This part carries the gear arm of a floor robot's right wheel and keeps dirt out. From the robot's centre on the floor (x right as seen from below, which is left as the robot runs; y forward), the arm pivots at y 47, z 32, on a 27.7 mm sleeve at x 81 to 82.5 and a 3 mm pin beyond x 122.7. It swings 28° down from level, where its top is at z 49.6, and needs end stops. The 65 mm tyre spans x 88.8 to 107.1, 49.9 mm behind the pivot. A spring anchored at y -6, z 62.1 pulls the arm's 3 mm lever, at x 114.1, with 8.6 N. A microswitch with 2 mm holes at y 31.6, x 114.2 and 120.7 senses full drop. Chassis bosses at z 23 stand at (79.5, -30), (128.6, 1) and (111, 69.8); a cover screws on at (64.2, 32.7, 14.1), (71.6, 63.4, 16.9) and (120.4, 59.9, 18.3), and its saddle holds the sleeve up from below. The upper shell's underside is at z 68.2. 100,000 a year.

The spring never lets go, so the material must resist creep better than plain ABS; PC-ABS does, and it moulds into a 1.6 mm shell.

An arch of 14.2 mm radius, open at the bottom, takes the motor sleeve, so the arm goes in from below. A 3.2 mm hole takes the pin. The roof's underside, at z 49.6, is the upper stop. A slot in the roof lets the lever through, and its rear end stops the drop.

The spring's post is the weak point. 8.6 N acts 10.9 mm above the roof, 94 N mm, which would put about 20 MPa into the bare post for good. A rib about 1.8 mm thick and 12 mm long, in line with the pull, brings that to about 2 MPa.

The arch over the tyre leaves 1.5 mm round it. Two pegs locate the switch, and three ears, 2 mm thick, screw to the chassis. Three bosses take the cover's screws.

The model, in build123d:

```python
"""Right wheel hood, right as seen from below.

Drawn as the robot runs, y forward and z up from the floor, so it lies at negative x: the brief's x change sign here.
The left hood is built first, then mirrored. The horn is the arm's lever.
"""

from functools import cache
from math import atan2, cos, degrees, hypot, radians, sin, tan
from build123d import *

WALL = 3
THIN = 1.6
DRAFT, LEAST_DRAFT = 1.0, 0.6
PILOT = 1.75
CLEAR = 2.4
BOSS = 5.2
HEIGHT = 74
BELLY = 10
STEP = 20
DECK = 71.2
SEAT = STEP + WALL
CEILING = DECK - WALL
WHEEL_R = 32.5
WELL_X = (85.3, 109, 123.2)
COVER_SCREWS = [(64.2, 32.7, 12.6), (71.6, 63.4, 15.4), (120.4, 59.9, 16.8)]  # x, y, seat of the head
ARM_X = 107.6
ARM_R = 14.2
ARM_NOSE_R = 9.8
ARM_SEAM = 8
ARM_BOSS = 7
PIVOT_Y, PIVOT_Z, DROP, SWING = 47, 32, 27.5, 28  # the arm hangs at full drop
ARM_SCREWS = [(47, 15.4), (16.5, -11.4), (43, -13.7)]
PIVOT_PIN = 3
HORN_R = 31
HORN_W = 9
HORN_T = 3
HOOD_X, HOOD_Y = (82.5, 85.6, WELL_X[1], 122.7), (-37.2, -19, 28, 61.9)  # inside; beside the tyre it is as wide as the well
HOOD_EARS, HOOD_FLANGE, ANCHOR_Y = [(79.5, -30), (128.6, 1), (111, 69.8)], 2, -6
SWITCH_X = 117.4
SWITCH_HOLES = (6.5, 5)
PLUNGER_OUT = 0.1
FINE = 0.5
COARSE = 0.6
Z_PINION, Z_WHEEL, Z_THIRD, Z_LAST, Z_OUTPUT = 13, 31, 41, 12, 36
STAGE = FINE * (Z_PINION + Z_WHEEL) / 2
GEAR_AT = [STAGE, 2 * STAGE, 2 * STAGE + FINE * (Z_PINION + Z_THIRD) / 2]
ARM_L = GEAR_AT[2] + COARSE * (Z_LAST + Z_OUTPUT) / 2
RUNNING = radians(SWING - DROP)
AXLE_Y, AXLE_Z = PIVOT_Y - ARM_L * cos(RUNNING), PIVOT_Z + ARM_L * sin(RUNNING)
ROOF = PIVOT_Z + ARM_SCREWS[2][0] * sin(RUNNING) - ARM_SCREWS[2][1] * cos(RUNNING) + ARM_BOSS / 2  # the arm's upper stop
HOOD_TOP = ROOF + THIN
LEAN = radians(SWING / 2)  # of the horn at either end of the swing
HORN_X = ARM_X + ARM_SEAM - HORN_T / 2
PULL_Z, PULL_D, PULL_WIRE = PIVOT_Z + HORN_R * cos(LEAN), 7, 0.8
HORN_SHOULDER = HOOD_TOP + 3.5  # presses the drop switch


def horn_back(z):
    """Where the back of the horn stands at height z, at full drop."""
    return PIVOT_Y - (z - PIVOT_Z) * tan(LEAN) - HORN_W / 2 / cos(LEAN)


SWITCH_FACE = horn_back(HORN_SHOULDER) - PLUNGER_OUT


def outline(*corners):
    """A polygon through (x, y) corners; a third number rounds that corner."""
    with BuildSketch() as sketch:
        Polygon(*[c[:2] for c in corners], align=None)
        for x, y, radius in [c for c in corners if len(c) == 3]:
            fillet(sketch.vertices().sort_by_distance((x, y, 0))[0], radius)
    return sketch.sketch


def slab(x0, x1, y0, y1, radius=0):
    with BuildSketch() as sketch, Locations(((x0 + x1) / 2, (y0 + y1) / 2)):
        if radius:
            RectangleRounded(abs(x1 - x0), abs(y1 - y0), radius)
        else:
            Rectangle(abs(x1 - x0), abs(y1 - y0))
    return sketch.sketch


def patch(size, at=(0, 0), radius=0, grow=0):
    """A rectangle by its size and its middle."""
    half_x, half_y = size[0] / 2 + grow, size[1] / 2 + grow
    return slab(at[0] - half_x, at[0] + half_x, at[1] - half_y, at[1] + half_y, radius and radius + grow)


def discs(diameter, *points):
    with BuildSketch() as sketch, Locations(*[p[:2] for p in points] or [(0, 0)]):
        Circle(diameter / 2)
    return sketch.sketch


def link(a, b, width):
    """A bar with round ends from a to b."""
    with BuildSketch() as sketch, Locations(((a[0] + b[0]) / 2, (a[1] + b[1]) / 2)):
        SlotCenterToCenter(hypot(b[0] - a[0], b[1] - a[1]), width, rotation=degrees(atan2(b[1] - a[1], b[0] - a[0])))
    return sketch.sketch


def gathered(plans):
    with BuildSketch() as sketch:
        add(list(plans))
    return sketch.sketch


def rise(plan, start, end, lean=DRAFT, mode=Mode.ADD, on=Plane.XY):
    """Extrudes a plan from height start to height end; its sides lean in by the draft angle on the way."""
    base, way = on.offset(start), on.z_dir * (1 if end > start else -1)
    bodies = extrude(base * plan, abs(end - start), dir=way, mode=Mode.PRIVATE).solids()
    if lean:
        sides = [[f for f in body.faces() if abs(f.normal_at().dot(way)) < 0.01] for body in bodies]
        bodies = [body.draft(faces, Plane(base.origin, z_dir=way), lean) for body, faces in zip(bodies, sides)]
    add(list(bodies), mode=mode)


def sink(plan, start, end, lean=DRAFT, on=Plane.XY):
    """A pocket or hole, cut from height start to height end."""
    rise(plan, start, end, lean, Mode.SUBTRACT, on)


SIDEWAYS = Plane.YZ  # sketches in (y, z), heights along x


@cache
def hood_body(wall=0):
    """The room inside the wheel hood, or with a wall, the hood as one solid."""
    x0, x1, x2, x3 = HOOD_X[0] - wall, HOOD_X[1] - wall, HOOD_X[2] + wall, HOOD_X[3] + wall
    y0, y1, y2, y3 = HOOD_Y[0] - wall, HOOD_Y[1] - wall, HOOD_Y[2] - wall, HOOD_Y[3] + wall
    nose_x, nose_y = ARM_X + ARM_SEAM + THIN + 0.7 + wall, PIVOT_Y + ARM_NOSE_R + 0.8 + wall
    with BuildPart() as part:
        rise(slab(x1, x2, y0, HOOD_Y[2] + 6), SEAT, HEIGHT, LEAST_DRAFT)
        arch = discs(2 * (WHEEL_R + 1.5 + wall), (AXLE_Y, AXLE_Z)) + slab(-60, 20, 0, AXLE_Z + 3) + slab(20, 60, 0, AXLE_Z + 17 + wall)
        rise(arch, x1 - 1, x2 + 1, 0, Mode.INTERSECT, SIDEWAYS)
        rise(outline((x2 - 4, y1), (x3, y1), (x3, nose_y), (nose_x, nose_y), (nose_x, y3), (x0, y3), (x0, y2), (x2 - 4, y2)), SEAT, ROOF + wall, LEAST_DRAFT)
    return part.part


def sleeve_arch():
    jambs = outline((PIVOT_Y - ARM_R + 0.02, PIVOT_Z), (PIVOT_Y + ARM_R - 0.02, PIVOT_Z), (PIVOT_Y + ARM_R + 0.2, SEAT - 1), (PIVOT_Y - ARM_R - 0.2, SEAT - 1))
    return discs(2 * ARM_R, (PIVOT_Y, PIVOT_Z)) + jambs


def pivot_hole():
    return discs(PIVOT_PIN + 0.2, (PIVOT_Y, PIVOT_Z))


def switch_pegs():
    return [(SWITCH_X + side * SWITCH_HOLES[0] / 2, SWITCH_FACE - SWITCH_HOLES[1]) for side in (1, -1)]


@cache
def make_wheel_hood_left():
    """Holds the arm's two bearings, its stops, the spring's anchor and the drop switch."""
    top = SEAT + HOOD_FLANGE
    roots = [(HOOD_X[1], HOOD_EARS[0][1]), (HOOD_X[3], HOOD_EARS[1][1]), (HOOD_EARS[2][0], HOOD_Y[3]), (HOOD_X[0], 29.2), (HOOD_X[0], 64.4), (COVER_SCREWS[2][0] - 1, COVER_SCREWS[2][1] - 1)]
    with BuildPart() as part:
        add(hood_body(THIN))
        for ear, root in zip(HOOD_EARS, roots):
            rise(link(ear, root, 6.6), SEAT, top, 0)
        for (x, y, seat), root in zip(COVER_SCREWS, roots[3:]):
            rise(link((x, y), root, BOSS - 0.2), SEAT, top, 0)
            rise(discs(BOSS - 0.3, (x, y)), SEAT, seat + 1.5, LEAST_DRAFT)
        add(hood_body(), mode=Mode.SUBTRACT)
        sink(discs(CLEAR, *HOOD_EARS), SEAT - 1, top + 1, 0)
        sink(discs(PILOT, *COVER_SCREWS), BELLY, top + 0.1, 0)
        # bearings: an arch over the motor sleeve, and the pivot pin's hole
        sink(sleeve_arch(), HOOD_X[0] + 1, HOOD_X[0] - THIN - 0.6, 0, SIDEWAYS)
        sink(pivot_hole(), HOOD_X[3] - 1, HOOD_X[3] + 3, 0, SIDEWAYS)
        # the horn's slot ends the drop; the post takes the spring's eye, and the pegs the switch
        sink(slab(HORN_X - HORN_T / 2 - 0.3, HORN_X + HORN_T / 2 + 0.3, horn_back(HOOD_TOP), 2 * PIVOT_Y - horn_back(HOOD_TOP) + 0.8), ROOF - 1, HOOD_TOP + 1, 0)
        post = discs(3.2, (HORN_X, ANCHOR_Y + PULL_WIRE / 2 + 1.62))
        rise(post, PULL_Z, HOOD_TOP - 1, -DRAFT)
        rise(post, PULL_Z, CEILING - 0.3)
        rise(slab(HORN_X - 1, HORN_X + 1, ANCHOR_Y - 4, ANCHOR_Y + 2), PULL_Z - 0.6, HOOD_TOP - 1, -DRAFT)
        rise(slab(HORN_X - 0.9, HORN_X + 0.9, ANCHOR_Y + 2, ANCHOR_Y + 8), PULL_Z - PULL_D / 2 - 0.4, HOOD_TOP - 1, -DRAFT)
        rise(gathered(discs(1.9, peg) & patch((1.6, 2), peg) for peg in switch_pegs()), HOOD_TOP - 1, HOOD_TOP + 3, 0)
    return part.part


piece = make_wheel_hood_left()
about = Plane.YZ

with BuildPart() as part:
    mirror(piece, about)

result = part.part
```
